A test rover needs eight of these a year, each to hold a wheel's fixed drive housing to the flat face of its leg, in dust. Measured from that face along the wheel axis, the housing's flange seats at 9 mm and the motor's 32 mm wide tail ends at 16 mm; two motor cables, 6.1 and 4.7 mm thick, run from the tail into the leg. The leg is 96 mm wide with a round end about the axis, and has a 40 mm bore and four M6 threads on a 72 mm circle at 45°, while the housing has an 85 mm bore and a 120 mm flange with eight 5.5 mm holes on a 108 mm circle, the first at 22.5°; a stalled wheel brings 157 Nm about the axis, and the wheel's load and push together about 110 Nm of bending.

The housing's screw circle has a radius of 54 mm, but the leg's end only 48, so the housing can't be screwed straight to the leg. This disc steps between the two circles.

It is turned from 6061-T6, as all its fits share one axis. A 39.95 mm spigot centres it in the leg and an 84.95 mm one centres the housing, both 3 mm long. The body is 120 mm across and 9 mm thick.

Four M6 screws go in first. Their heads stand on the raised spigot, inside the housing's bore. At stall each carries 157/(4 x 0.036) = 1.1 kN sideways, which the clamped faces take by friction. The housing is then fixed from outside into eight M5 threads through the full 9 mm.

The spigot face ends 12 mm from the leg, 4 mm short of the motor. A 34 mm bore lets both cables through.

CAD program (CadQuery, mm):

```python
"""Drive adapter."""

import cadquery as cq

CLEAR = {2.5: 2.9, 3: 3.4, 4: 4.5, 5: 5.5, 6: 6.6, 8: 9, 10: 11}  # ISO 273 medium
FIT = 0.05  # play of a machined pilot, taken off the spigot
LEG_BORE = 40
DRIVE_BORE = 85
DRIVE_FLANGE_D = 120
DRIVE_PCD = 108
ADAPTER_T, ADAPTER_PCD, SPIGOT_L = 9, 72, 3


def turned(*profile):
    """Revolves (diameter, z) corners about z."""
    points = [(d / 2, z) for d, z in profile]
    return cq.Workplane("XZ").polyline(points).close().revolve(360, (0, 0, 0), (0, 1, 0))


edge = 0.5
top = ADAPTER_T + SPIGOT_L
part = turned((LEG_BORE - 6, -SPIGOT_L), (LEG_BORE - FIT, -SPIGOT_L), (LEG_BORE - FIT, 0), (DRIVE_FLANGE_D, 0), (DRIVE_FLANGE_D, ADAPTER_T),
              (DRIVE_BORE - FIT, ADAPTER_T), (DRIVE_BORE - FIT, top), (LEG_BORE - 6, top))

# lead-in chamfers: both ends, then the flange rim
part = part.edges("<Z or >Z").chamfer(edge)
part = part.edges(cq.selectors.RadiusNthSelector(-1)).chamfer(edge)

result = (
    part.faces(">Z").workplane(origin=(0, 0, top))
    .polarArray(ADAPTER_PCD / 2, 45, 360, 4).hole(CLEAR[6])
    .polarArray(DRIVE_PCD / 2, 22.5, 360, 8).hole(5)
)
```
